- This is the three-legged part of a transformer core; a straight yoke, made to suit, closes it on top.
- Coil: bore 32.5 x 58.5 mm, height 47.5 mm, outer width 63.6 mm across the legs. It is lowered over the middle leg.
- Magnetic duty: 240 V on 438 turns at 50 Hz, a peak flux of 2.47 mWb in the middle leg. Keep below about 1.4 T.
- Below: a steel base with upright lips 96.8 mm apart inside and a 1.5 mm inside bend radius. The stack is welded to the lips.
- The yoke is welded on at the outer faces.
- Continuous duty, up to 80 K winding rise.
- Steel is a main cost, so waste counts. Yearly need: 40,000.

Flux sets the section. A tongue 32 mm wide and 58 mm deep measures 1,856 mm², of which about 97% is steel and the rest coating and gaps. That gives 2.47 mWb/1,800 mm² = 1.37 T, just below the limit. Each outer leg and the lower yoke carry half the flux, so 16 mm is enough for the same density.

The windows are 16 x 48 mm. That leaves 0.5 mm over the coil's height and 0.2 mm beside it. It also makes the sheet scrapless: two facing windows form a 16 x 96 mm strip, exactly what the closing yoke needs.

The sheets are 0.5 mm M400-50A, stamped and interlocked in the die, so nobody stacks them by hand. Thin coated sheets keep eddy currents down.

The lower corners are rounded to 1.5 mm, because a square corner would ride up on the base's bend. The upper outer corners have 0.8 mm chamfers, half of the groove for the yoke's weld. Two 5.5 mm holes pass through the lower corners.

CAD program (FreeCAD, mm):

```python
"""E stack."""

import FreeCAD as App
import Part
from FreeCAD import Vector

SIDES = (-1, 1)
BASE_R = 1.5
CORE_W, STACK, CORE_HOLE, WELD_GROOVE = 96, 58, 5.5, 0.8
LEG, TONGUE, WINDOW_H = CORE_W / 6, CORE_W / 3, CORE_W / 2
BOLT_Y = (CORE_W - LEG) / 2
HEIGHT = LEG + WINDOW_H

stack = Part.makeBox(STACK, CORE_W, HEIGHT, Vector(-STACK / 2, -CORE_W / 2, 0))

# Long edges along the stack: round the base, chamfer the top
base_edges = [e for e in stack.Edges
              if abs(e.Length - STACK) < 1e-4 and abs(e.CenterOfMass.z) < 1e-4]
stack = stack.makeFillet(BASE_R, base_edges)
top_edges = [e for e in stack.Edges
             if abs(e.Length - STACK) < 1e-4 and abs(e.CenterOfMass.z - HEIGHT) < 1e-4]
stack = stack.makeChamfer(WELD_GROOVE, top_edges)

# Windows and bolt holes run through the whole stack
cuts = []
for s in SIDES:
    window_y = s * (TONGUE + LEG) / 2
    cuts.append(Part.makeBox(STACK + 2, LEG, WINDOW_H + 1,
                             Vector(-STACK / 2 - 1, window_y - LEG / 2, LEG)))
    cuts.append(Part.makeCylinder(CORE_HOLE / 2, STACK + 2,
                                  Vector(-STACK / 2 - 1, s * BOLT_Y, LEG / 2),
                                  Vector(1, 0, 0)))

result = stack.cut(cuts).removeSplitter()
Part.show(result)
```
